- Side member of a glass lifter's welded frame; it also carries a battery.
- Datum: the middle of its length.
- Above and below: 50 mm square cross members, 290 mm apart. The rail must lie flush with them front and back.
- Inner side: a 10 mm plate is welded along nearly its full length.
- Outer side: a sheet steel battery tray, 172 mm high, is welded on. The battery weighs 2.6 kg.
- Front: the battery's hood is held by three M4 screws, at the middle and 70 mm above and below it, 18 mm from the outer side. There is no access for nuts behind them.
- Load: up to 0.7 kN m of bending from the arms at the frame's corners, with a pane lying flat.
- Rain; 200 a year.

With cross members of 50 mm square tube, the same section gives flush faces and simple butt seams. The rail is S355 tube, 50 × 50 × 4 mm, sawn square to 290 mm so that it just fills the gap.

A closed section suits the corner loads, which twist as well as bend. For bending alone, 0.7 kN m over about 9,800 mm³ gives 71 MPa.

The 4 mm wall also serves the hood. It holds nearly six turns of an M4 thread, enough for a light cover, so no nuts or inserts are needed in the closed tube. The three holes lie on the front face at 70 mm pitch. They are tapped after welding, when the rail's position is final and spatter can't spoil the threads.

The part in build123d (millimetres):

```python
"""Right rail."""

import math
from build123d import *

FRAME = 390
TUBE, TUBE_WALL, TUBE_R = 50, 4, 6
WINDOW = FRAME - 2 * TUBE
FLANGE_SCREW_X = 18
RIGHT_FLANGE_SCREW = 70


def tube_section(width, height, wall, radius):
    with BuildSketch() as section:
        RectangleRounded(width, height, radius)
        RectangleRounded(width - 2 * wall, height - 2 * wall, radius - wall, mode=Mode.SUBTRACT)
    return section.sketch


def rounded_outline(*corners):
    """A polygon of (x, y) or (x, y, corner radius)."""
    with BuildSketch() as outline:
        Polygon(*[corner[:2] for corner in corners], align=None)
        for corner in corners:
            if len(corner) == 3:
                fillet(outline.vertices().sort_by_distance(corner[:2])[0], corner[2])
    face = outline.sketch.face()
    return face if face.normal_at().Z > 0 else -face


def turned(profile):
    """A round piece from its (diameter, z) or (diameter, z, radius) corners."""
    with BuildPart() as piece:
        with BuildSketch(Plane.XZ):
            add(rounded_outline(*[(d / 2, *rest) for d, *rest in profile]))
        revolve(axis=Axis.Z)
    return piece.part


def drill(at, along, d, depth, point=False):
    """The room that a drill takes, for subtracting."""
    tip = d / 2 / math.tan(math.radians(59)) if point else 0
    return Plane(at, z_dir=along).location * turned([(0, 0), (d, 0), (d, depth), (0, depth + tip)])


def side_rail_holes(flange_screw):
    """Place, direction and thread of the hood's screws: the rail runs along x, its +y side carries the battery tray."""
    return [((x, TUBE / 2 - FLANGE_SCREW_X, TUBE / 2), (0, 0, -1), 4) for x in (-flange_screw, 0, flange_screw)]


flange_screw = RIGHT_FLANGE_SCREW

with BuildPart() as rail:
    extrude(Plane.YZ * tube_section(TUBE, TUBE, TUBE_WALL, TUBE_R), amount=WINDOW / 2, both=True)
    for at, along, thread in side_rail_holes(flange_screw):
        add(drill(at, along, thread, TUBE_WALL), mode=Mode.SUBTRACT)

result = rail.part
```
